A robot joint's drive module needs a shell that carries the next link. Heights run along the joint axis from the output's face. The gear's turning ring is 110 mm across, with screw heads up to 24 mm; a lip seal of 112.94 mm sits round it from 1.1 to 5.9 mm, and a gap ring below the shell reaches up to 0.5 mm. The module's plate, 93.96 mm across, ends at 88 mm with twelve M4 threads on an 86 mm circle and two 4 mm pins. Above it, 72 mm square electronics with 12.5 mm corners must pass on assembly. A cap with a 95.6 mm rim and a 1.5 mm O-ring closes the top at 134 mm, under a ring with four M2.5 screws on 104 mm. The link bolts on sideways, 64 mm from the axis at height 74: pilot 109.92 mm, twelve M4 on 102 mm, one dowel. Wires pass into it. Limb diameter is limited to 130 mm; a brake stop gives 250 N m. IP54; 4,500 a year.

The shape is a tee: a barrel and a branch, both 116 mm across, with walls of 4 mm. The barrel is 108 mm wide inside but only 94 at the cap, so a steel core couldn't be drawn. I cast it in A356 in a steel mould with a sand core, and leave 1 mm on the faces to be machined.

A 6 mm web rests on the module's plate. Its 73 mm square opening passes the electronics with 0.5 mm to spare, and the screws stand beside the flats. Twelve M4 at 3.7 kN hold 12 × 3.7 kN × 0.15 × 43 mm = 286 N m, more than the brake stop, and the two pins add to that. Wires cross above the web into the branch's 84 mm throat.

The branch's flange is 14 mm thick, 11 behind the pilot, for the M4 threads. The barrel's inside cuts into its back, and leaves 7 mm at the two lowest threads and 8.6 at the two highest. The link's screws go 7 mm deep, so these still hold them. Round the gear the wall thins to 2.5 mm, and to 1.5 at the seal. There the lead-in chamfer leaves 1 mm at the rim, and only 0.4 at the zero mark. That is the part's most delicate edge.

CAD program (FreeCAD, mm):

```python
"""Large housing."""

import math
import FreeCAD as App
import Part
from FreeCAD import Vector

SEAM = 0.9
WIPER = 5
WIPER_GAP = 1.5
CORD, SQUEEZED = 1.5, 0.8  # O-ring section, and the share that its seat leaves
RECESS = 3
LEAD = 0.5  # lead-in chamfer
DOWEL = 3
TIGHT = -0.02
SNUG = 0.03
STOCK = 1  # left on cast faces for machining
CAP_SEAT = 2
CAP_LAP = 1.6
DECK_PLAY = 0.5
MARK, MARK_DEPTH, MARK_LENGTH = 2, 0.6, 3  # zero marks at the seams
PITCH = {2.5: 0.45, 4: 0.7}
CLEAR = {4: 4.5}


class Large:
    """One size of joint. z runs from the face that the output bolts to toward the cap; x points along the housing's branch."""

    d, length, branch_z, face, crotch = 116, 138, 74, 64, (6, 1.5)
    ring_h, cap_circle, cap_m, cap_screw = 4, 104, 2.5, 6
    wall, skirt_bore, throat, flange, web, pilot, lip_d, lip_h = 4, 111, 84, 14, 6, 4, 94, 9
    gear_d, gear_h, bolt_circle, bolts, m = 110, 20, 102, 12, 4  # size 25 hat-type gear unit
    spline_top, plate_d, plate = 34, 94, 9
    web_circle, web_angles, web_pins = 86, (20.5, 69.5, 80.5), ((43, 9.5), (43, 170.5))
    stack, winding, bearing_h, seal_h = 22, 4, 7, 4
    deck, deck_r = 72, 12.5

    step = 360 / bolts
    seal_z = spline_top + 1
    front_z = seal_z + seal_h + 0.5
    stator_z = front_z + bearing_h + 0.5 + winding
    rear_z = stator_z + stack + winding + 0.5
    case_top = rear_z + 1.5
    plate_top = case_top + plate
    web_top = plate_top + web
    top = length - ring_h
    cap_seat_d = lip_d + CAP_LAP + 2 * SQUEEZED * CORD
    wiper_seat_d = gear_d + 2 * WIPER_GAP
    bore = d - 2 * wall


def polar(radius, angle):
    return radius * math.cos(math.radians(angle)), radius * math.sin(math.radians(angle))


def circle(diameter, count, start=0):
    return [polar(diameter / 2, start + 360 * k / count) for k in range(count)]


def plane(origin, x, normal):
    return App.Placement(origin, App.Rotation(x, normal.cross(x), normal))


def level(z, way=1):
    """The face at height z that looks up, or down."""
    return plane(Vector(0, 0, z), Vector(1, 0, 0), Vector(0, 0, way))


def chamfered(profile):
    """Corners (diameter, z) or (diameter, z, chamfer) of a half section, as points in the XZ plane."""
    corners = [Vector(p[0] / 2, 0, p[1]) for p in profile]
    points = []
    for k, (p, here) in enumerate(zip(profile, corners)):
        sides = corners[k - 1], corners[(k + 1) % len(corners)]
        points += [here + (side - here).normalize() * p[2] for side in sides] if len(p) > 2 else [here]
    return points


def section(profile):
    points = chamfered(profile)
    return Part.Face(Part.makePolygon(points + points[:1]))


def round_piece(profile):
    return section(profile).revolve(Vector(0, 0, 0), Vector(0, 0, 1), 360)


def drill_size(d, depth, kind):
    """Diameter and full depth of the drill that goes first."""
    if kind == "tap":
        return d - PITCH[d], depth + 2.5 * PITCH[d]
    return (d - 0.2, depth + 0.7) if kind == "ream" else (d, depth)


def drill(face, points, d, depth, kind="drill", blind=False):
    """Cutters for equal holes that go down from a face"""
    profile = [(d, -depth), (d, 0), (0, 0)]
    core, full = drill_size(d, depth, kind)
    point = [(0, -full - core / 2 / math.tan(math.radians(70))), (core, -full), (core, -depth)]
    cutter = round_piece((point if blind else [(0, -depth)]) + profile)
    return [cutter.translated(Vector(x, y, 0)).transformed(face.toMatrix()) for x, y in points]


def bolt_points(j):
    return circle(j.bolt_circle, j.bolts, j.step / 2)


def dowel_point(j):
    return polar(j.bolt_circle / 2, j.step / 4 + 2 * j.step)


def face_holes(j, floor, depth):
    """Threads and dowel hole in the floor of a joint face"""
    return drill(floor, bolt_points(j), j.m, depth, "tap", True) + drill(floor, [dowel_point(j)], DOWEL + TIGHT, 3.5, "ream", True)


def recess_cutter(j):
    return round_piece([(0, -RECESS), (j.gear_d, -RECESS), (j.gear_d, -LEAD), (j.gear_d + 4 * LEAD, LEAD), (0, LEAD)])


def mark_radius(j):
    return j.d / 2 + MARK / 2 - MARK_DEPTH


def zero_mark(j, face, side=1):
    mark = Part.makeCylinder(MARK / 2, MARK_LENGTH, Vector(side * mark_radius(j), 0, -MARK_LENGTH))
    return mark.transformed(face.toMatrix())


def branch_face(j):
    return plane(Vector(j.face, 0, j.branch_z), Vector(0, 0, -1), Vector(1, 0, 0))


def tee(j, low, high):
    """The skin of a housing: a barrel, and a branch of the same diameter that flows out of it."""
    r, blends = j.d / 2, []
    for side, crotch in zip((-1, 1), j.crotch):
        curves = []
        for angle in range(-90, 91, 6):
            c, s = polar(1, angle)
            mitre = Vector(r * c, r * s, j.branch_z + side * r * c)
            width = (crotch + (0.3 * r - crotch) * s * s) * math.tanh(4 * c)
            curve = Part.BezierCurve()
            curve.setPoles([mitre + Vector(0, 0, side * width), mitre, Vector(j.face, mitre.y, mitre.z)])
            curve.setWeight(2, 1.5)
            curves.append(Part.Wire([curve.toShape()]))
        blends.append(Part.makeLoft(curves, False, False, False, 8).Faces[0])
    rims = [e for blend in blends for e in blend.Edges if e.Length > j.d]
    root = Part.Wire([e for e in rims if e.Vertexes[0].X < j.face / 2])
    mouth = Part.Wire([e for e in rims if e.Vertexes[0].X > j.face / 2])
    # Drawn from the top down, the barrel has its seam opposite the branch
    barrel = Part.makeCylinder(r, high - low, Vector(0, 0, high), Vector(0, 0, -1)).Faces
    wall = [f for f in barrel if isinstance(f.Surface, Part.Cylinder)][0]
    ends = [f for f in barrel if isinstance(f.Surface, Part.Plane)]
    wall.cutHoles([root])
    wall.fix(1e-7, 1e-7, 1e-7)
    shell = Part.makeShell([wall] + ends + blends + [Part.Face(mouth)])
    shell.sewShape()
    skin = Part.Solid(shell)
    if not skin.isValid():
        skin.fix(1e-7, 1e-7, 1e-7)
    return skin


def deck_outline(j, z, more=0):
    """Carrier and drive board are rounded squares. The web's opening is the same, a little larger, and its screws stand beside the four flats."""
    radius = j.deck_r + more
    flat = j.deck / 2 + more - radius
    corners = [Part.makeCircle(radius, Vector(x * flat, y * flat, z), Vector(0, 0, 1), start, start + 90)
               for x, y, start in ((1, 1, 0), (-1, 1, 90), (-1, -1, 180), (1, -1, 270))]
    edges = []
    for k, corner in enumerate(corners):
        following = corners[(k + 1) % 4]
        edges += [corner, Part.makeLine(corner.Vertexes[-1].Point, following.Vertexes[0].Point)]
    return Part.Face(Part.Wire(edges))


def housing_room(j, past=2):
    """The inside of a housing as cast; past: how far it runs out of the three openings"""
    neck, along = j.lip_d - 2 * STOCK, plane(Vector(0, 0, j.branch_z), Vector(0, 1, 0), Vector(1, 0, 0))
    eye, under, over, back = j.deck / 2, j.plate_top - j.pilot, j.web_top + STOCK, j.face - j.flange
    opening = deck_outline(j, under, DECK_PLAY - STOCK).extrude(Vector(0, 0, over - under))
    # it bridges the branch; the wires pass over it into the throat
    web = Part.makeBox(2 * j.d, 2 * j.d, over - under, Vector(back - 2 * j.d, -j.d, under))
    web = web.cut(Part.makeCylinder(eye / 2, over - under, Vector(0, 0, under)))
    room = round_piece([(0, -past), (j.bore, -past), (j.bore, under, 2), (eye, under), (eye, over), (j.bore, over, 2),
                        (j.bore, j.top - j.lip_h, 2), (neck, j.top - j.lip_h), (neck, j.top + past), (0, j.top + past)])
    throat = round_piece([(0, 0), (j.bore - 0.6, 0), (j.bore - 0.6, back, 2), (j.throat, back, 2), (j.throat, j.face + past), (0, j.face + past)])
    room = room.fuse(throat.transformed(along.toMatrix()))
    return room.cut(web).fuse(opening).removeSplitter()


def web_points(j):
    return [polar(j.web_circle / 2, half + side * angle) for half in (0, 180) for side in (-1, 1) for angle in j.web_angles]


def web_pin_points(j):
    """Two pins in the bearing plate clock the housing, one way only, and carry the torque into it."""
    return [polar(*pin) for pin in j.web_pins]


def cap_points(j):
    return circle(j.cap_circle, 4, 45)


def skirt_top(j):
    return j.gear_h + j.m + 1.5


def housing_holes(j):
    web = level(j.web_top)
    floor = branch_face(j) * App.Placement(Vector(0, 0, -RECESS), App.Rotation())
    return (drill(web, web_points(j), CLEAR[j.m], j.web)
            + drill(web, web_pin_points(j), j.m + SNUG, j.web, "ream")
            + drill(level(j.top), cap_points(j), j.cap_m, j.cap_screw - cap_screw_seat(j) + 0.7, "tap", True)
            + face_holes(j, floor, j.flange - RECESS + 1.5))


def cap_screw_seat(j):
    return j.ring_h - 1.6


j = Large

mouth, wiper_z, pilot_z, cap_z = j.wiper_seat_d, SEAM + WIPER, j.plate_top - j.pilot, j.top - CAP_SEAT
opening = deck_outline(j, j.plate_top, DECK_PLAY).extrude(Vector(0, 0, j.web))
housing = tee(j, SEAM, j.top)
housing = housing.cut(housing_room(j))
# Seal seat, skirt round the gear, pilot for the module, the web's faces, and the cap's opening and seat
seats = round_piece([(0, SEAM - LEAD), (mouth + 4 * LEAD, SEAM - LEAD), (mouth, SEAM + LEAD), (mouth, wiper_z), (j.skirt_bore, wiper_z),
                     (j.skirt_bore, skirt_top(j)), (j.plate_d + 4 * LEAD, skirt_top(j)), (j.plate_d + 4 * LEAD, pilot_z - LEAD), (j.plate_d, pilot_z + LEAD),
                     (j.plate_d, j.plate_top), (j.deck / 2, j.plate_top), (j.deck / 2, j.web_top), (j.lip_d, j.web_top), (j.lip_d, cap_z),
                     (j.cap_seat_d, cap_z), (j.cap_seat_d, j.top - 0.3), (j.cap_seat_d + 1.2, j.top + 0.3), (0, j.top + 0.3)])
housing = housing.cut(seats)
housing = housing.cut(recess_cutter(j).transformed(branch_face(j).toMatrix()))
housing = housing.cut(opening)
housing = housing.cut(housing_holes(j))
housing = housing.cut(zero_mark(j, level(SEAM, -1), -1))
housing = housing.cut(zero_mark(j, branch_face(j)))

result = housing.removeSplitter()
Part.show(result)
```
